A 20.4 kg humanoid robot gets up from the floor by pushing with the backs of its hands. This piece protects the right hand and slides on the floor. Distances run from the wrist axis, outward or toward the fingers.

- The back of the hand is flat, 19 mm outward, from 12 to 49 mm along. It then slopes to 17 mm outward at 89 mm, and the hand ends at 93 mm.
- The lightly closed fingers reach about 120 mm along and must be covered without being touched.
- Two 4.8 × 32 mm tapping screws hold guard and hand back to the palm. One is 60 mm along and 20 mm to the thumb side; the other is 42 mm along and 21 mm to the far side. The palm's holes start 4 mm outward and are 12 mm deep.
- Push: 100 N square to the back of the hand, near the guard's far end.
- Dry floors, with scraping. Five a year.

The brief asks for a skid that overhangs the hand and takes 100 N near its tip. I print it in PETG, lying flat, so that the layers run along the skid and bending does not pull them apart.

It runs to 154 mm from the wrist, well past the fingers. Beyond the hand its inner face steps out from 17.25 to 25 mm, which leaves the fingers free. There it is 62 mm wide and about 20 mm thick, and it tapers to 44 × 16 mm near its end. The inner face follows the hand's slope, from 19.1 mm outward at 49 mm along to 17.25 mm at 86 mm. The guard so bears on the hand's end, and with the push at 149 mm the screws take about 110 and 60 N. A flat inner face would leave a gap of up to 2 mm at the hand's end. The push bends the guard by less than 0.1 mm there, so it would tip over the edge of the flat, 49 mm along, and only the screw at 42 mm would hold it. That screw would be pulled with 100 × 100 / 7 = 1430 N, too much to rely on from 10 mm of thread in a printed palm. The pull on its screws is to be tested.

The screw heads sit 26 mm outward, in 11 mm recesses. That leaves about 7 mm of plastic under them and puts 10 mm of screw into the palm. The heads stay well below the sliding face, whose long edges are chamfered. A 22 × 48 mm pocket on the hand side saves about 22 cm³ and leaves at least 5.7 mm of skid over it.

CAD program (build123d, mm):

```python
"""Right hand guard, mirrored from the left one. From the wrist axis, outward is -x, the fingers lie toward -z and the thumb toward -y."""

import functools
import math
from build123d import *

CLEAR = {2: 2.4, 2.2: 2.6, 2.9: 3.4, 3: 3.4, 4: 4.5, 4.8: 5.4, 5: 5.5}  # clearance holes: ISO 273 for M2 to M5, the others for tapping screws
PALM_SEAM = 4
HAND_SCREWS = [(-20, -60), (21, -42)]
HAND_GUARD = [(-9, 22, 28, 16), (-23, 19.1, 42, 27), (-40, 19.1, 49, 32), (-49, 19.1, 48.4, 32), (-86, 17.25, 46, 32), (-94, 25, 45.5, 31), (-149, 25, 41, 22), (-154, 26, 32, 18)]  # from -49 to -86 the inner face follows the hand's slope
X = Vector(1, 0, 0)
Z = Vector(0, 0, 1)
CUT = Mode.SUBTRACT
FAR = 400


def frame(origin, z=Z, x=None):
    """A place, given by its origin and its z and x directions."""
    return Location(Plane(origin=origin, z_dir=z, x_dir=x))


def cylinders(places, d, start, end, mode=Mode.ADD):
    """A pattern of bosses, each from start to end along its place's z."""
    add([Solid.make_cylinder(d / 2, abs(end - start)).moved(p * Pos(0, 0, min(start, end))) for p in places], mode=mode)


def holes(places, d, start=-FAR, end=FAR):
    cylinders(places, d, start, end, CUT)


def both(half):
    return -half, half


def closed(bends):
    """A face whose outline joins corners (one point) and arcs (three points) by straight lines."""
    edges = []
    for this, following in zip(bends, bends[1:] + bends[:1]):
        if len(this) == 3:
            edges.append(Edge.make_three_point_arc(*this))
        if (this[-1] - following[0]).length > 1e-6:
            edges.append(Edge.make_line(this[-1], following[0]))
    face = Face(Wire(edges))
    return face if face.normal_at().Z > 0 else -face


def profile(corners):
    """A polygon of corners (x, y) or (x, y, fillet radius)."""
    points, bends = [Vector(*c[:2]) for c in corners], []
    for k, (corner, p) in enumerate(zip(corners, points)):
        if len(corner) == 2:
            bends.append([p])
            continue
        a, b = (points[k - 1] - p).normalized(), (points[(k + 1) % len(points)] - p).normalized()
        half, r = math.acos(a.dot(b)) / 2, corner[2]
        bends.append([p + a * (r / math.tan(half)), p + (a + b).normalized() * (r / math.sin(half) - r), p + b * (r / math.tan(half))])
    return closed(bends)


def panel(xs, ys, r):
    return profile([(xs[0], ys[0], r), (xs[1], ys[0], r), (xs[1], ys[1], r), (xs[0], ys[1], r)])


def along_x(face, start, end, mode=Mode.ADD):
    """Extrudes a sketch drawn in (y, z)."""
    extrude(Plane.YZ.offset(min(start, end)) * face, abs(end - start), dir=X, mode=mode)


@functools.cache
def make_left_hand_guard():
    """A long skid that takes the push on the floor when the robot gets up."""
    def section(z, x0, x1, half):
        c = min(0.45 * (x1 - x0), 9)
        return Pos(0, 0, z) * profile([(x0, -half), (x1 - c, -half), (x1, c - half), (x1, half - c), (x1 - c, half), (x0, half)])

    with BuildPart() as part:
        loft([section(*row) for row in HAND_GUARD], ruled=True)
        along_x(panel(both(11), (-80, -32), 5), 0, 40, CUT)
        seats = [frame((PALM_SEAM, y, z), X) for y, z in HAND_SCREWS]
        holes(seats, CLEAR[4.8])
        holes(seats, 11, 22, FAR)
    return part.part


piece = make_left_hand_guard()

with BuildPart() as part:
    add(piece)
    mirror(about=Plane.YZ, mode=Mode.REPLACE)

result = part.part
```
